Fifty times a year we need the top of a hexacopter hub, which holds down twelve arm clamps and carries the controller and its cover. From the hub axis, x along an arm, the clamps' M3 screws pass at radii 39 and 93 mm, 11 mm either side of six arms at 60 degree steps; four M3 standoffs stand at (±22.5, ±22.5) mm; a cover 210 mm across rests on the rim, and its three posts at 105, 225 and 345 degrees each have an M3 screw at radius 94.5 mm and a lug, 8 mm wide and 2.4 mm thick, pointing down at radius 86.7 mm. Leg screws lie underneath at (±39.2, ±41.1) and (±71.0, ±61.8) mm and must be reached with a 2 mm key while the hub stays shut; leads come up from below, each arm brings 7.7 N m, and no carbon or glass may be cut.

No leg hangs on this side of the hub, so 2 mm of phenolic laminate will do. With the clamps screwed between it and the plate below, the two work as a sandwich, and its own bending stiffness matters little. Routing makes everything in one setting.

The disc is 216 mm across, almost 3 mm beyond the cover's rim all round. Between the arms there is room for six 34 mm windows at radius 70, which save weight and let leads through, as does the 30 mm hole in the middle.

Each post's lug gets a slot 3 mm wide, 0.3 mm clear on either side, so that one screw is enough to hold the post square. The slot's round ends lie beyond the lug's 8 mm width, so its square corners fit. Over each of the eight leg screws I put a 4 mm hole: the key passes, the screw's head does not.

The part in CadQuery (millimetres):

```python
"""Upper plate."""

import math
import cadquery as cq

ARMS = 6
M3_HOLE = 3.2
PLATE_T = 2
CLAMP_PITCH = 22
ROOT_CLAMP_R, HUB_CLAMP_R = 39, 93
HUB_D = 216
UPPER_EYE_D, UPPER_WINDOW_D, UPPER_WINDOW_AT = 30, 34, 70
KEY_HOLE_D = 4  # over each bracket screw, so that a leg bracket comes off with the hub shut
DECK_PITCH = 45
DOME_R, DOME_SKIRT = 104.5, 10
DOME_WALL = 1
DOME_DRAFT = 3
DOME_HOLE_Z = 13
POST_ANGLES = (105, 225, 345)
POST_W = 8
POST_FOOT = 18
POST_SCREW_AT = 9
POST_LUG = 2.4
POST_LUG_PLAY = 0.3
STRUT_AT = (79, 67)  # where a strut's axis meets the tray's top
STRUT_SPLAY = 33
BRACKET_SCREWS = (-47.5, -9.5)


def sin(degrees):
    return math.sin(math.radians(degrees))


def cos(degrees):
    return math.cos(math.radians(degrees))


def tan(degrees):
    return math.tan(math.radians(degrees))


ARM_ANGLES = [360 / ARMS * k for k in range(ARMS)]
HUB_CLAMPS = (ROOT_CLAMP_R, HUB_CLAMP_R)
CORNERS = [(1, 1), (-1, 1), (-1, -1), (1, -1)]


def skirt_r(z, radius=DOME_R):
    """The radius of the dome's skirt at z above its rim."""
    return radius / cos(DOME_DRAFT) + (DOME_SKIRT - z) * tan(DOME_DRAFT)


POST_R = skirt_r(DOME_HOLE_Z, DOME_R - DOME_WALL)  # a post's face, at its insert


def mirrored(x, y):
    return [(sx * x, sy * y) for sx, sy in CORNERS]


def turned(x, y, angle):
    return x * cos(angle) - y * sin(angle), x * sin(angle) + y * cos(angle)


def along_bracket(s):
    """The point in plan that lies s outward of a strut's axis, along its bracket."""
    return STRUT_AT[0] + s * cos(STRUT_SPLAY), STRUT_AT[1] + s * sin(STRUT_SPLAY)


def clamp_holes(radii):
    return [(r, side * CLAMP_PITCH / 2) for r in radii for side in (1, -1)]


def hub_holes():
    return [turned(*hole, angle) for angle in ARM_ANGLES for hole in clamp_holes(HUB_CLAMPS)]


def bracket_holes():
    return [spot for s in BRACKET_SCREWS for spot in mirrored(*along_bracket(s))]


post_screws = [turned(POST_R - POST_SCREW_AT, 0, angle) for angle in POST_ANGLES]
lug_slot_w = POST_LUG + 2 * POST_LUG_PLAY

result = (
    cq.Workplane("XY")
    .circle(HUB_D / 2)
    .circle(UPPER_EYE_D / 2)
    .polarArray(UPPER_WINDOW_AT, 180 / ARMS, 360, ARMS)
    .circle(UPPER_WINDOW_D / 2)
    .polarArray(POST_R + POST_LUG / 2 - POST_FOOT, POST_ANGLES[0], 360, len(POST_ANGLES))
    .slot2D(POST_W + lug_slot_w, lug_slot_w, 90)
    .pushPoints(hub_holes() + mirrored(DECK_PITCH / 2, DECK_PITCH / 2) + post_screws)
    .circle(M3_HOLE / 2)
    .pushPoints(bracket_holes())
    .circle(KEY_HOLE_D / 2)
    .extrude(PLATE_T)
)
```
